Each road wheel of a small tracked robot hangs on a trailing arm. There are three a side, 900 a year in all, and dealers should stock one pattern for both sides.

Datum: the arm's pivot, with x forward and z up. A flanged bush, 18 mm outside and 12 mm long with a 24 mm flange, is pressed in there. The wheel's axle is held by an M8 screw at (-55, -19) and has a 22 mm foot. The damper's lower eye is held by an M8 screw at (-41, 22).

The arm swings up by 15 degrees. Its outer face lies 19 mm from the plate that carries it, and at least 5 mm must stay free behind it.

At worst one wheel takes half the robot's weight, 490 N, 37 mm outside the arm's outer face. Mud and water are normal.

The wheel stands to one side, so its load twists the arm: 490 N at 44 mm from the arm's middle is about 21.5 N m. In a section of 24 x 12.7 mm that is about 23 MPa, little for 6061-T6. The thickness of 12.7 mm is set by other things: it holds the full length of the bush and gives the M8 screws twelve millimetres or so of thread.

A flat outline, drawn taut round three bosses, can be laser-cut from plate and then drilled in a jig. The bosses have radii of 15 mm at the pivot, 12 mm at the axle, where they carry its 22 mm foot, and 9 mm at the damper.

The pivot hole is reamed to 18 mm and countersunk on both faces, and the threads go right through. The bush can therefore go in from either face, and the same arm turned over serves the other side.

CAD program (FreeCAD, mm):

```python
"""Swing arm, drawn lying flat: the pivot's axis is x = y = 0, x is forward, y is up (the brief's z), and z runs through the thickness from one face."""

import math
import FreeCAD as App
import Part
from FreeCAD import Vector

SWING_T = 12.7
BUSH_D = 18
BUSH_FLANGE = 1
SWING_AXLE = (-55, -19)
SWING_LUG = (-41, 22)


def polar(radius, angle, centre=(0, 0)):
    return Vector(centre[0] + radius * math.cos(math.radians(angle)), centre[1] + radius * math.sin(math.radians(angle)), 0)


def taut(circles):
    """The arcs of a band drawn taut round circles (x, y, r), anticlockwise: centre, radius, first angle, sweep."""
    leaves = []
    for (x0, y0, r0), (x1, y1, r1) in zip(circles, circles[1:] + circles[:1]):
        leaves.append(math.degrees(math.atan2(y1 - y0, x1 - x0) - math.acos((r0 - r1) / math.hypot(x1 - x0, y1 - y0))))
    return [((x, y), r, leaves[i - 1], (leaves[i] - leaves[i - 1]) % 360) for i, (x, y, r) in enumerate(circles)]


def wrap(circles):
    """The face inside that band."""
    arcs = taut(circles)
    edges = []
    for (centre, r, first, sweep), following in zip(arcs, arcs[1:] + arcs[:1]):
        start, middle, end = [polar(r, first + sweep * t, centre) for t in (0, 0.5, 1)]
        edges.append(Part.Arc(start, middle, end).toShape())
        edges.append(Part.LineSegment(end, polar(following[1], following[2], following[0])).toShape())
    return Part.Face(Part.Wire(edges))


SWING_PATH = [(0, 0, 15), (*SWING_LUG, 9), (*SWING_AXLE, 12)]

arm = wrap(SWING_PATH).extrude(Vector(0, 0, SWING_T))

# the bush's flange lies on either face: one arm serves either side
bore_r = BUSH_D / 2
sink_r = bore_r + BUSH_FLANGE
arm = arm.cut(Part.makeCylinder(bore_r, SWING_T))
arm = arm.cut(Part.makeCone(sink_r, bore_r, BUSH_FLANGE))
arm = arm.cut(Part.makeCone(bore_r, sink_r, BUSH_FLANGE, Vector(0, 0, SWING_T - BUSH_FLANGE)))

for x, y in (SWING_LUG, SWING_AXLE):
    arm = arm.cut(Part.makeCylinder(8 / 2, SWING_T, Vector(x, y, 0)))

result = arm
Part.show(result)
```
